- Window over the lamp in the middle of a toy robot's chest. It should glow evenly and look like a jewel.
- Datum: the floor of a round recess in the chest, heights measured outward.
- Recess: 24.4 mm across at its floor.
- A panel fitted afterwards covers the edge. It follows the curved chest, and leaves a 24.4 mm space up to 3.3 mm high at the bottom of the rim and about 4 mm at the sides and top, then a hole of about 22.5 mm, and its own face ends at 7.5 mm.
- Lamp: a 5 mm LED on the axis, its tip 5.6 mm above the floor.
- Must survive drops and a child's knocks, and must not come out from the front.
- Indoor use; 100,000 a year.

The lens has to be held without anything showing, so I give it a flange that the panel traps. It is 24.2 mm across and 3.2 mm thick, which leaves 0.1 mm under the panel at the bottom and up to about 0.8 mm elsewhere. That would let it rattle, so it is also glued to the recess's floor before the panel goes on. The body above it is 22 mm across and domes up to 10 mm, so it stands 2.5 mm proud of the panel.

Tinted polycarbonate takes knocks better than acrylic and lets the lamp through. It is injection moulded. The inside is hollow with walls of roughly 1.5 to 2 mm, and its roof is 8 mm up on the axis, 2.4 mm clear of the LED. A small raised button, 4 mm across, marks the middle.

So close over the LED, a clear and smooth lens would show a bright dot. A matt inside would only blur it: to reach an eye in front from a spot 8 mm off the axis, the light must turn by about 70°, and a matt face turns most of it far less. So the polycarbonate is a light-diffusing grade, milky right through, which glows wherever light falls on it. That costs some brightness; the smooth outside keeps the jewel's shine.

The middle would still be too bright under a round LED, even one that shone alike to all sides. The roof is 4.9 mm from the centre of the LED's round tip on the axis, and 8.4 mm from it 8 mm out, where the light also falls at a slant of 38° (cosine 0.79). That makes the middle (8.4 / 4.9)² / 0.79 = 3.7 times as strongly lit. I therefore ask the lamp's designer for a 5 mm LED with a concave top, which throws most of its light sideways, and which stands no higher than 5.6 mm. Whether that is even enough has still to be seen on the first mouldings.

A gate mark on the round edge could jam in the recess. I cut a flat about 0.5 mm deep on the flange and gate there, where the panel hides it.

The model, in FreeCAD:

```python
"""Chest lens, moulded in a light-diffusing PC, as the LED stands close under its roof."""

import math
import FreeCAD as App
import Part
from FreeCAD import Vector

GATE_FLAT = 0.45  # on a hidden flange, so that the gate's mark stands clear
LENS_D = 22


def outline(points):
    """A closed wire through corners (u, v, radius)."""
    at = [Vector(p[0], 0, p[1]) for p in points]
    ways = [(b - a).normalize() for a, b in zip(at, at[1:] + at[:1])]
    ends, edges = [], []
    for k, p in enumerate(points):
        r = p[2] if len(p) > 2 else 0
        come, go = ways[k - 1], ways[k]
        bend = come.getAngle(go)
        reach = r * math.tan(bend / 2)
        middle = at[k] + (go - come).normalize() * (r / math.cos(bend / 2) - r)
        ends.append((at[k] - come * reach, middle, at[k] + go * reach, r))
    for (a, middle, b, r), following in zip(ends, ends[1:] + ends[:1]):
        if r:
            edges.append(Part.Arc(a, middle, b).toShape())
        edges.append(Part.LineSegment(b, following[0]).toShape())
    return Part.Wire(edges)


def turned(profile, start=37):
    """A profile (radius, height, corner radius) revolved about the Z axis."""
    solid = Part.Face(outline(profile)).revolve(Vector(0, 0, 0), Vector(0, 0, 1), 360)
    return solid.rotated(Vector(0, 0, 0), Vector(0, 0, 1), start)


r = LENS_D / 2
lens = turned([(r - 1.4, 0), (r + 1.1, 0), (r + 1, 3.2), (r, 3.2), (r - 0.1, 5.6, 1), (6, 9, 8), (2.4, 9.4), (2, 10), (0, 10), (0, 8), (5.4, 7.5, 7), (r - 1.6, 4.8)])
lens = lens.cut(Part.makeBox(10, 40, 40, Vector(r + 1 - GATE_FLAT, -20, -20)))

result = lens
Part.show(result)
```
